At each side of a child's prosthetic hand, the wrist hinge needs a retainer that keeps the palm's ear from sliding off its pin, 60 a year in all. The ear is a round lug of 8 mm radius that turns on the pin; from its outer face the pin stands out 4.9 mm, with a shank 6.6 mm in diameter and 5 mm over flats, and a split end whose barbs catch 3.3 mm out and spread to 7.6 mm. The retainer must run 0.3 mm clear of the ear, go on by hand and leave nothing to snag a sleeve, and it carries only the sideways push of a knock.

A plain round cap does this, because the pin brings the spring. It needs no give itself, so it is PLA, printed solid on the face that runs against the ear.

The cap is 4.6 mm high. With the 0.3 mm gap its top ends level with the pin. A 7 mm hole lets the barbs through, and a 9 mm counterbore, 1.6 mm deep, leaves a ledge 3.0 mm above the running face. That is exactly where the barbs catch, and the gap to the ear gives them room to spring out.

The diameter is 21 mm, which covers the 16 mm ear. The outer edge is rounded by 3.5 mm so that a sleeve slides over it. A 0.4 mm chamfer at the hole leads the barbs in.

The part in build123d (millimetres):

```python
"""Wrist cap."""

from build123d import *

WRIST_HOLE = 7
PIN_HEAD = 2
BARB_LENGTH = 1.6
LEAD_IN = 0.4
CAP_D, CAP_HEIGHT = 21, 4.6
LOW = (Align.CENTER, Align.CENTER, Align.MIN)

with BuildPart() as cap:
    Cylinder(CAP_D / 2, CAP_HEIGHT, align=LOW)
    fillet(cap.edges().sort_by(Axis.Z)[-1], 3.5)
    with Locations((0, 0, CAP_HEIGHT)):
        CounterBoreHole(WRIST_HOLE / 2, (WRIST_HOLE + PIN_HEAD) / 2, BARB_LENGTH)
    chamfer(cap.faces().sort_by(Axis.Z)[0].edges(), LEAD_IN)

result = cap.part
```
